- Inner housing half of a two-wheeled toy gearbox. It passes 8 N from the toy's shoe to the wheels.
- Datum: midway between the wheel axes; x along, y up, depth from the seam.
- Gear pins, 2 mm: (0, 7.3), (±11.5, 8.5), (±24.3, 7.5), ending 8.7 deep. Gears up to 21.2 across, hubs ending 1.3 deep.
- Centre gear: 20.4 across, back 4.3 deep, hub 5.4. A pinion pushes its top edge backward.
- Axles, 2.5 mm: (±38.7, 0), ending 25 deep, each with a gear 13.25 across on the cover's side of the seam, its 5.2 hub reaching 5 deep. Wheels 20.8 across, 5 to 18.4 deep, hubs ending at 17.8, entering from below.
- Upright motor on the seam: can 20 × 15 × 25, front face y = 21.6, end bosses 6 and 10.
- Shoe's wall: 21 deep, 5.2 axle holes; socket 23.2 round, flat 9.1 deep.
- Cover: 2.3 holes at (±12.8, 21.1), (±39.1, 14) for 2 × 7 screws reaching 4.2 deep; 1.6 sockets, 1.1 deep, at (±8.4, 48.9); a rebate 0.65 wide, 1 deep, along most of its inner edge.
- Carpet fluff; 300,000 yearly.

Everything enters from the seam except the wheels, so I mould the case in ABS and draw it square to the seam. The wheel openings run out through the back wall, which saves slides. Walls are 1.2 mm with 1° of draft. The 23 mm tower leaves 1.35 mm round the motor's seat.

The pin seats are 2.1 mm bores. Four crush ribs at the bottom of each, 1.96 mm across, hold the pin upright without straining the boss. The axles run in 2.7 mm bores from 18.05 to 25.3 mm deep, and the bosses round them enter the shoe's holes.

A curved pad stands 0.05 mm behind the centre gear's rim at the top, because a 2 mm pin alone would let the rim lean away from its pinion. The screws cut into 1.6 mm pilots. Two 1.4 mm pegs locate the tower where no screw stands, and a lip 0.5 mm thick and 0.8 mm high keeps fluff out of most of the seam.

The lip guards only the seam. Wheel wells that open straight into the gear room would let fluff pass the 1 mm gap beside each wheel and reach the gears. So the arch's wall goes on round each well up to 2.8 mm from the seam, level with the floor of the lobe under the axle gear, and the two carry a partition.

Moulded in one with the case, the partition would need slides. I therefore ask the gearbox's designer for two more pieces, 0.8 mm ABS plates; without them the wells stay open. Each reaches 13.2 mm from the axle where it lies on the new wall, and elsewhere stays 0.1 mm clear of the case's walls, or 0.4 mm in the lobe. A 6 mm hole leaves 0.4 mm round the axle gear's hub. The plates are cemented in from the seam, all round their edges, before the wheels and axles; the wheels pass in more than 4 mm deep and clear them.

The model, in CadQuery:

```python
"""Case."""

import cadquery as cq
from math import cos, radians, sin, sqrt, tan

AXLE, IDLER, STEP, CROWN = (38.7, 0), (24.3, 7.5), (11.5, 8.5), (0, 7.3)
INNER_EAR, OUTER_EAR, PEG = (12.8, 21.1), (39.1, 14), (8.4, 48.9)
WALL, DRAFT, EDGE_R, BOSS_EDGE_R, LEAD_IN = 1.2, 1, 0.8, 0.5, 0.3
SOLE, ROOF, HALF_DEPTH = -5.1, 19.8, 7.2
SHOULDER_X, SHOULDER_R = 26, 12
ARCH_R, ARCH_DEPTH = 13.3, 20.7
LOBE_R, LOBE_DEPTH = 8.4, 4
TOWER_D, TOWER_FLAT, TOWER_TOP, TOWER_WALL = 23, 9, 49.3, 1.4
TOWER_EDGE_R, TOWER_BLEND_R = 1.2, 2.5
HUMP_D = 3.8
CASE_HUMP_TOP = 2.7
CAP_D = 5
CASE_EAR_D, CASE_EAR_TOP = 4.4, 4.5
CASE_CAP_TOP, CASE_AXLE_BOSS_TOP = 9.8, 25.3
LIP_W = 0.5
LIP_H = 0.8
LIP_BREAK_D = 8.4
TOWER_LIP = (26, 45)
PEG_D = 1.4
PEG_H = 0.9
PEG_BOSS_D = 2.9
STOP_W = 0.9
INSIDE_R = 0.3
THRUST_D = 4.6
LAND = 2.4
NECK_W = 19
SHUT_OFF = 3
PILOT_D = 1.6
CAN_D, CAN_FLATS, CAN_L, MOTOR_FACE = 20, 15, 25, 21.6
MOTOR_PLAY, MOTOR_END_PLAY = 0.15, 0.2
NOSE_PINCH = 0.04  # the inner screws draw the saddles shut on the motor's nose
NOSE_D = 6
TAIL_D = 10
BACK_THRUST = -1.3
CROWN_BACK = -5.4
BACK_PLAY = 0.1
AXLE_END_PLAY = 0.25
CROWN_ROOT = -3.1
CROWN_PLAY, CROWN_CLEARANCE, PAD_R, PAD_ARC = 0.05, 0.5, 9.5, 60  # a pad behind the crown's rim holds its teeth in the motor pinion
PIN_D = 2
PIN_BACK = -8.7
CRUSH_RIBS, CRUSH_RIB_R, CRUSH_RIB_L, PIN_PRESS = 4, 0.3, 3, 0.04  # in each of the case's pin seats
WEB = 1.2
BORE_LEAD = 0.2
RUNNING_PLAY = 0.2
SLIP_PLAY = 0.1
WHEEL_HUB_BACK = -17.8
AXLE_D = 2.5
SLOPE = tan(radians(DRAFT))


def both(*places):
    """The places at both ends of the foot."""
    return [(side * x, y) for x, y in places for side in (-1, 1)]


AXLES, EARS, PEGS = both(AXLE), both(INNER_EAR, OUTER_EAR), both(PEG)
PINS = [CROWN, *both(STEP, IDLER)]


def placed(places, shape):
    """The same shape at every place."""
    return cq.Workplane().pushPoints(places).eachpoint(lambda place: shape.moved(place)).combine()


def posts(places, d, root, tip):
    """Round posts or pockets, d across at the root and drafted toward the tip."""
    height = abs(tip - root)
    way = cq.Vector(0, 0, 1 if tip > root else -1)
    return placed(places, cq.Solid.makeCone(d / 2, d / 2 - height * SLOPE, height, cq.Vector(0, 0, root), way))


def lead_ins(places, d, mouth, lead=LEAD_IN):
    """Chamfers at the mouths of holes that run up."""
    return placed(places, cq.Solid.makeCone(d / 2 + lead, d / 2, lead, cq.Vector(0, 0, mouth)))


def holes(places, d, mouth, end, lead=LEAD_IN, land=LAND):
    """Cored holes: a lead-in at the mouth, a drafted guide, and a straight land at the far end."""
    land = min(land, end - mouth)
    guide = end - mouth - land
    bores = placed(places, cq.Solid.makeCylinder(d / 2, land, cq.Vector(0, 0, end - land)))
    if guide:
        bores = bores.union(posts(places, d + 2 * guide * SLOPE, mouth, end - land))
    return bores.union(lead_ins(places, d, mouth, lead + guide * SLOPE))


def axle_bearings(mouth, end, lead):
    """The axles' bores, straight from the lead-in to the boss's end."""
    return holes(AXLES, AXLE_D + RUNNING_PLAY, mouth, end, lead, land=end - mouth)


def strip(outline, width, low, high, mode="a"):
    """Adds a rectangle between two heights to an outline, or takes it away."""
    return outline.push([(0, (low + high) / 2)]).rect(width, high - low, mode=mode).reset().clean()


def blocks(places, width, low, top):
    """Blocks that reach from a height up to the places, drafted from the top down to the seam."""
    return (
        cq.Workplane()
        .pushPoints([(x, (low + y) / 2) for x, y in places])
        .rect(width, places[0][1] - low)
        .extrude(top, taper=DRAFT)
        .mirror("XY")
        .translate((0, 0, top))
    )


def body_outline(inset=0):
    """The gear room's side: flat sole, flat roof and round shoulders."""
    outline = strip(cq.Sketch(), 2 * (SHOULDER_X + SHOULDER_R - inset), SOLE + inset, ROOF - inset)
    return outline.vertices(">Y").fillet(SHOULDER_R - inset).reset()


def arch_outline(inset=0):
    """Both wheel arches, cut off at the sole."""
    outline = cq.Sketch().push(AXLES).circle(ARCH_R - inset).reset()
    return strip(outline, 4 * AXLE[0], -2 * ARCH_R, SOLE + inset, mode="s")


def seam_outline(inset=0):
    """Body, arches and the lobes under the axle gears."""
    outline = body_outline(inset).push(AXLES).circle(ARCH_R - inset).reset()
    outline = strip(outline, 4 * AXLE[0], -2 * ARCH_R, SOLE + inset, mode="s")
    return outline.push(AXLES).circle(LOBE_R - inset).reset().clean()


def make_lip():
    """The tongue on the inner half of the wall."""
    return (
        cq.Workplane()
        .placeSketch(seam_outline(WALL - LIP_W))
        .extrude(-LIP_H)
        .cut(cq.Workplane().placeSketch(seam_outline(WALL)).extrude(-LIP_H))
        .cut(cq.Workplane().pushPoints(EARS).rect(LIP_BREAK_D, LIP_BREAK_D).extrude(-LIP_H))
        .cut(cq.Workplane().center(0, (CROWN[1] + ROOF) / 2).rect(2 * INNER_EAR[0], ROOF - CROWN[1]).extrude(-LIP_H))
        .union(
            cq.Workplane()
            .pushPoints(both((CAN_D / 2 + MOTOR_PLAY + LIP_W / 2, sum(TOWER_LIP) / 2)))
            .rect(LIP_W, TOWER_LIP[1] - TOWER_LIP[0])
            .extrude(-LIP_H)
        )
    )


def half_can(d, flat, low, high):
    """Half of an upright, flatted drum with drafted ends."""
    drum = cq.Workplane(cq.Plane((0, 0, 0), (0, 0, -1), (0, 1, 0))).circle(d / 2).extrude(2 * high)
    return (
        cq.Workplane()
        .placeSketch(strip(cq.Sketch(), 2 * d, low, high))
        .extrude(flat, taper=DRAFT)
        .intersect(drum)
    )


def tower(hump_top):
    """Half of the motor tower, with the humps for the pegs."""
    return (
        half_can(TOWER_D, TOWER_FLAT, ROOF, TOWER_TOP)
        .faces(">Z").edges("|Y").fillet(TOWER_BLEND_R)
        .faces(">Y").edges("not <Z").fillet(TOWER_EDGE_R)
        .faces("<Y").edges("not <Z").fillet(EDGE_R)
        .union(bosses(PEGS, HUMP_D, 0, hump_top, EDGE_R))
    )


def bosses(places, d, root, top, edge_r=BOSS_EDGE_R):
    """Drafted bosses or pockets with a rounded edge at the top."""
    return posts(places, d, root, top).faces(">Z").edges().fillet(edge_r)


def motor_room():
    """The seat of a 130 motor: flats against turning, saddles for its two bearing bosses, stops over its end cap."""
    nose, tail = (NOSE_D - NOSE_PINCH) / 2, (TAIL_D + MOTOR_PLAY) / 2
    room = (
        half_can(CAN_D + 2 * MOTOR_PLAY, CAN_FLATS / 2 + MOTOR_PLAY, MOTOR_FACE - CAN_FLATS / 2 * SLOPE, TOWER_TOP - TOWER_WALL)
        .cut(blocks(PEGS, STOP_W + TOWER_FLAT * SLOPE, MOTOR_FACE + CAN_L + MOTOR_END_PLAY, TOWER_FLAT))
        .cut(posts(PEGS, PEG_BOSS_D + 2 * TOWER_FLAT * SLOPE, TOWER_FLAT, 0))
    )
    for r, low, high in ((nose, ROOF, MOTOR_FACE + 1), (tail, MOTOR_FACE + CAN_L, TOWER_TOP)):
        room = room.union(cq.Workplane("XZ", origin=(0, high, 0)).circle(r).extrude(high - low))
    # the rounded mouth of the opening on top
    low, bend = TOWER_TOP - BOSS_EDGE_R, BOSS_EDGE_R * sqrt(0.5)
    mouth = (
        cq.Workplane()
        .moveTo(0, low)
        .lineTo(tail, low)
        .threePointArc((tail + BOSS_EDGE_R - bend, low + bend), (tail + BOSS_EDGE_R, TOWER_TOP))
        .lineTo(0, TOWER_TOP)
        .close()
        .revolve(360, (0, 0, 0), (0, 1, 0))
    )
    return room.union(mouth)


def case_room():
    """The hollow of the case: gear room, wheel wells and motor seat."""
    wells = (
        cq.Workplane()
        .placeSketch(arch_outline(WALL))
        .extrude(ARCH_DEPTH - WALL, taper=DRAFT)
        .faces(">Z").edges("not %LINE").fillet(INSIDE_R)
    )
    return (
        cq.Workplane()
        .placeSketch(strip(body_outline(WALL), NECK_W, CROWN[1], MOTOR_FACE - TOWER_WALL))
        .extrude(HALF_DEPTH - WALL, taper=DRAFT)
        .faces(">Z").edges().fillet(INSIDE_R)
        .cut(posts(AXLES, 2 * ARCH_R, HALF_DEPTH, LOBE_DEPTH - WALL))  # leaves the arches' walls standing round the wells, to seat the plates that keep fluff from the gears
        .union(wells)
        .union(motor_room())
        .union(bosses(AXLES, 2 * (LOBE_R - WALL), 0, LOBE_DEPTH - WALL, INSIDE_R))
    )


def wheel_mouths():
    """The openings under the arches. They run out through the back walls, so the mould needs no slide."""
    floor = SOLE + WALL + HALF_DEPTH * SLOPE
    width = 2 * sqrt((ARCH_R - WALL) ** 2 - SOLE**2)
    return (
        cq.Workplane("YZ")
        .polyline([
            (-ARCH_R, LOBE_DEPTH),
            (floor, LOBE_DEPTH),
            (floor + (ARCH_DEPTH - LOBE_DEPTH) * tan(radians(SHUT_OFF)), ARCH_DEPTH),
            (-ARCH_R, ARCH_DEPTH),
        ])
        .close()
        .extrude(AXLE[0] + ARCH_R, both=True)
        .intersect(blocks(AXLES, width, -ARCH_R, ARCH_DEPTH))
    )


def crown_pad(root, top):
    """Backs the crown's rim where the motor pinion pushes on it."""

    def rim(r, angle):
        return (CROWN[0] + r * sin(radians(angle)), CROWN[1] + r * cos(radians(angle)))

    inner, outer, end = PAD_R - WALL / 2, PAD_R + WALL / 2, PAD_ARC / 2
    return (
        cq.Workplane()
        .moveTo(*rim(outer, -end))
        .threePointArc(rim(outer, 0), rim(outer, end))
        .tangentArcPoint(rim(inner, end), relative=False)
        .threePointArc(rim(inner, 0), rim(inner, -end))
        .tangentArcPoint(rim(outer, -end), relative=False)
        .close()
        .extrude(root - top, taper=DRAFT)
        .faces(">Z").edges().fillet(BORE_LEAD)
        .mirror("XY")
        .translate((0, 0, root))
    )


def make_case():
    """The deep half, with the wheel arches. It holds the gear pins and takes the screws."""
    inside, crown_disc = HALF_DEPTH - WALL, WEB - CROWN_ROOT
    arches = (
        cq.Workplane()
        .placeSketch(arch_outline())
        .extrude(ARCH_DEPTH, taper=DRAFT)
        .faces(">Z").edges("not %LINE").fillet(EDGE_R)
    )
    # the step gears' bosses are cut back for the crown gear's rim
    cradles = posts(both(STEP), CAP_D, inside, BACK_PLAY - BACK_THRUST).cut(
        posts([CROWN], 2 * STEP[0] - LEAD_IN, 0, crown_disc + CROWN_CLEARANCE)
    )
    case = (
        cq.Workplane()
        .placeSketch(strip(body_outline(), 2 * INNER_EAR[0], CROWN[1], INNER_EAR[1]))
        .extrude(HALF_DEPTH, taper=DRAFT)
        .faces(">Z").edges().fillet(EDGE_R)
        .union(arches)
        .union(tower(CASE_HUMP_TOP))
        .union(bosses(AXLES, 2 * LOBE_R, 0, LOBE_DEPTH))
        .union(bosses(EARS, CASE_EAR_D, 0, CASE_EAR_TOP))
        .union(bosses(PINS, CAP_D, HALF_DEPTH, CASE_CAP_TOP))
        .union(bosses(AXLES, CAP_D, ARCH_DEPTH, CASE_AXLE_BOSS_TOP))
        .cut(case_room())
        .cut(wheel_mouths())
    )

    # Thrust bosses and seats of pins and axles
    for places, top in (([CROWN], CROWN_PLAY - CROWN_BACK), (both(IDLER), BACK_PLAY - BACK_THRUST)):
        case = case.union(posts(places, THRUST_D, inside, top))
        case = case.cut(holes(places, PIN_D + SLIP_PLAY, top, -PIN_BACK, BORE_LEAD, CRUSH_RIB_L))
    case = case.union(cradles).union(crown_pad(inside, crown_disc + CROWN_PLAY))
    case = case.cut(holes(both(STEP), PIN_D + SLIP_PLAY, BACK_PLAY - BACK_THRUST, -PIN_BACK, BORE_LEAD, CRUSH_RIB_L))
    ribs = (  # crush ribs hold the pins upright and spare the bosses
        cq.Workplane(origin=(0, 0, -PIN_BACK - CRUSH_RIB_L))
        .polarArray((PIN_D - PIN_PRESS) / 2 + CRUSH_RIB_R, 180 / CRUSH_RIBS, 360, CRUSH_RIBS)
        .circle(CRUSH_RIB_R)
        .extrude(CRUSH_RIB_L)
    )
    case = case.union(placed(PINS, ribs.val()))
    case = case.union(posts(AXLES, CAP_D, ARCH_DEPTH - WALL, AXLE_END_PLAY - WHEEL_HUB_BACK))
    case = case.cut(axle_bearings(AXLE_END_PLAY - WHEEL_HUB_BACK, CASE_AXLE_BOSS_TOP, LEAD_IN))

    case = case.cut(holes(EARS, PILOT_D, 0, CASE_EAR_TOP, BORE_LEAD))
    case = case.union(posts(PEGS, PEG_D, 0, -PEG_H).faces("<Z").edges().chamfer(BORE_LEAD))
    return case.union(make_lip())


result = make_case()
```
